- Holds the wires where they leave a conduit on a robot arm, so that twisting doesn't reach their plugs.
- Datum: the conduit's axis and the underside of the plate that it is fixed to.
- The conduit's M32 thread projects 7 mm below that plate. Its lock nut is 36 mm across flats and 4 mm thick. The bore is 26 mm.
- The wires form a bundle 8 mm thick, to be tied close to the axis. Three air hoses leave the same bore and must pass freely.
- Sheet flanges 2 mm thick lie against the plate's underside, 15 mm either side of the centreline. They begin 15 mm to one side of the conduit's axis.
- Pull: 20 N at most. The wires twist 282° each way over 850 mm.
- 3,000 a year.

The lock nut is the only fixing at hand, so the bracket starts as a 42 mm ring under it, with a 32.3 mm hole for the thread.

The tie point belongs near the axis, but nut and thread are in the way. A 12 mm strip therefore goes out to 24 mm, clear of the nut's 20.8 mm corners, drops past the thread's end, comes back to 10 mm and hangs down to 27 mm. There the bundle lies about 5 mm off the axis, with the rest of the bore left to the hoses. The strip also passes between the flanges. Their corners are 21.2 mm from the axis, only 0.2 mm outside the ring. The ring has 0.15 mm of play on the thread, and the thread as much in the plate, so the ring as drawn can catch on a corner and keep the plate off the flanges. It must shrink to 40 mm, which leaves 1.2 mm. The nut goes on with its chamfered face against the ring, so that its corners clear the flanges too.

Near its end the tongue narrows to 8 mm over a 5 mm length, so the cable tie can't slide off.

The pull bends the outer strip by 20 x 19 = 380 N mm. With 12 x 1.5² / 6 = 4.5 mm³ that is 84 MPa, safe in 1.5 mm DX51D. The bends lie close together, so the laser-cut blank is formed over a mandrel on a multi-slide.

CAD program (build123d, mm):

```python
"""Tie bracket."""

import math
from build123d import *

def grid(xs, ys):
    return [(x, y) for x in xs for y in ys]


def both(size, about=0):
    return (about - size, about + size)


SHEET, BEND_R = 1.5, 2
FITTING_THREAD = 32
TIE_RING = 42
TIE_TONGUE = 12
TIE_WAIST = (8, 5)
TIE_END = 6
TIE_PATH = [(0, -SHEET / 2), (-24, -SHEET / 2), (-24, -12), *grid([-10], (-12, -27))]


def round_sketch(d, spots=((0, 0),)):
    with BuildSketch() as sketch:
        with Locations(*spots):
            Circle(d / 2)
    return sketch.sketch


def box_sketch(x0, x1, y0, y1, radius=0):
    with BuildSketch() as sketch:
        with Locations(((x0 + x1) / 2, (y0 + y1) / 2)):
            Rectangle(abs(x1 - x0), abs(y1 - y0))
        if radius:
            fillet(sketch.vertices(), radius)
    return sketch.sketch


def pad(sketch, start, end, draft=0, plane=Plane.XY, mode=Mode.ADD):
    """Extrudes a sketch from one level of the plane to another; with draft it narrows on the way."""
    faces = [plane.offset(start) * face for face in sketch.faces()]
    way = plane.z_dir * math.copysign(1, end - start)
    faces = [face if face.normal_at().dot(way) > 0 else -face for face in faces]
    return extrude(faces, abs(end - start), dir=way, taper=draft, mode=mode)


def pocket(sketch, start, end, draft=0, plane=Plane.XY):
    return pad(sketch, start, end, draft, plane, Mode.SUBTRACT)


def bent_sketch(path, thickness):
    """The section of a bent sheet about its middle line."""
    with BuildSketch() as sketch:
        with BuildLine():
            FilletPolyline(*path, radius=BEND_R + thickness / 2)
        trace(line_width=thickness)
    return sketch.sketch


path = TIE_PATH

(tongue, tip), (width, height) = path[-1], TIE_WAIST
with BuildPart() as bracket:
    pad(bent_sketch(path, SHEET), *both(TIE_TONGUE / 2), plane=Plane.YZ)
    pad(round_sketch(TIE_RING), 0, -SHEET)
    pocket(round_sketch(FITTING_THREAD + 0.3), 0, -SHEET)
    for side in both(1):
        pocket(box_sketch(side * width / 2, side * TIE_TONGUE, *both(height / 2, tip + TIE_END), 1), *both(SHEET, -tongue), plane=Plane.XZ)

result = bracket.part
```
